In a four-stage servo gearbox this compound gear takes the drive from the motor's pinion and passes it on. Heights are from the fixed boss it runs on.

- Turns freely on a fixed steel pin, 1.5 mm, at up to 2,600 rpm.
- Driven 5:1 by a brass pinion: 10 teeth, module 0.3, 20 degrees, shift +0.4, tip 3.84 mm, from -0.6 to 1.4, centres 9.0 mm.
- Drives, 4:1, a wheel on that same 9.0 mm centre distance: 36 teeth, module 0.4, 25 degrees, shift -0.33, from 1.4 to 3.1.
- Another gear turns on the pin from 3.4 up.
- A fixed wall stands 7.75 mm from the axis on the pinion's side.
- 0.014 N m at stall. Greased, in damp room air.
- Yearly need: 200,000.

The ratios give 50 teeth for the wheel and 9 for its pinion. Both are moulded as one piece, with both rows of teeth in one mould half so that they stay concentric.

The wheel's tip circle is 15.36 mm, which leaves 0.07 mm to the fixed wall. There and in the fine module 0.3 mesh, swelling would show at once, so I use acetal, which hardly grows in damp air, and not nylon.

At stall the wheel's teeth carry only 0.014 N m / 7.5 mm = 1.9 N, so a 1.0 mm face is enough, and it passes 0.3 mm under the driven wheel. The pinion's teeth carry 7 N over 1.7 mm of contact. They are shifted outward by 0.33 module to avoid undercut.

The gear runs directly on the pin with 0.05 mm of play, and its 3.2 mm height leaves 0.1 mm to the boss and to the gear above.

The part in CadQuery (millimetres):

```python
"""First gear, built from the wheel's underside at z = 0, which is 0.1 above the boss. GEAR_1_Z and GEAR_1_TOP are heights from the underside of the servo's case."""

from math import acos, cos, pi, radians, sin, tan
import cadquery as cq

LEAD_IN = 0.3
WHEEL_1 = (0.3, 50, 20, -0.5, 15.36, 14.0)
PINION_2 = (0.4, 9, 25, 0.33, 4.6, 2.74)
THINNING = 0.05  # each tooth is thinned by this part of its module
GEAR_1_Z, GEAR_1_FACE, GEAR_1_TOP = 23.5, 1.0, 26.7
LONG_PIN_D = 1.5
RUNNING_PLAY = 0.05


def level(z):
    return cq.Workplane("XY", origin=(0, 0, z))


def teeth(plane, gear, turn=0.0):
    """An involute spur gear's outline with round roots; a tooth points along x unless it is turned by a part of a pitch."""
    module, count, pressure_angle, shift, tip_d, root_d = gear
    angle, pitch = radians(pressure_angle), 2 * pi / count
    r_base, r_tip, r_root = module * count / 2 * cos(angle), tip_d / 2, root_d / 2
    r_foot = max(r_base, r_root + 0.35 * module)
    involute = lambda a: tan(a) - a
    half = lambda r: (pi / 2 + 2 * shift * tan(angle) - THINNING) / count + involute(angle) - involute(acos(r_base / r))
    polar = lambda r, a: (r * cos(a), r * sin(a))
    flank = [r_foot + (r_tip - r_foot) * t for t in (0, 0.12, 0.35, 0.65, 1)]
    outline = plane.moveTo(*polar(r_foot, turn * pitch - half(r_foot)))
    for i in range(count):
        mid = (i + turn) * pitch
        outline = (
            outline.spline([polar(r, mid - half(r)) for r in flank[1:]], includeCurrent=True)
            .threePointArc(polar(r_tip, mid), polar(r_tip, mid + half(r_tip)))
            .spline([polar(r, mid + half(r)) for r in flank[-2::-1]], includeCurrent=True)
            .threePointArc(polar(r_root, mid + pitch / 2), polar(r_foot, mid + pitch - half(r_foot)))
        )
    return outline.close()


def bore(d, depth, lead_in=LEAD_IN):
    """A hole's room from its mouth at z = 0 upward, with a lead-in chamfer."""
    return (
        cq.Workplane("XZ")
        .polyline([(0, 0), (d / 2 + lead_in, 0), (d / 2, lead_in), (d / 2, depth), (0, depth)])
        .close()
        .revolve(360, (0, 0), (0, 1))
    )


wheel = teeth(level(0), WHEEL_1, turn=0.5).extrude(GEAR_1_FACE)
pinion = teeth(level(GEAR_1_FACE), PINION_2).extrude(GEAR_1_TOP - GEAR_1_Z - GEAR_1_FACE)

result = wheel.union(pinion).cut(bore(LONG_PIN_D + RUNNING_PLAY, GEAR_1_TOP - GEAR_1_Z))
```
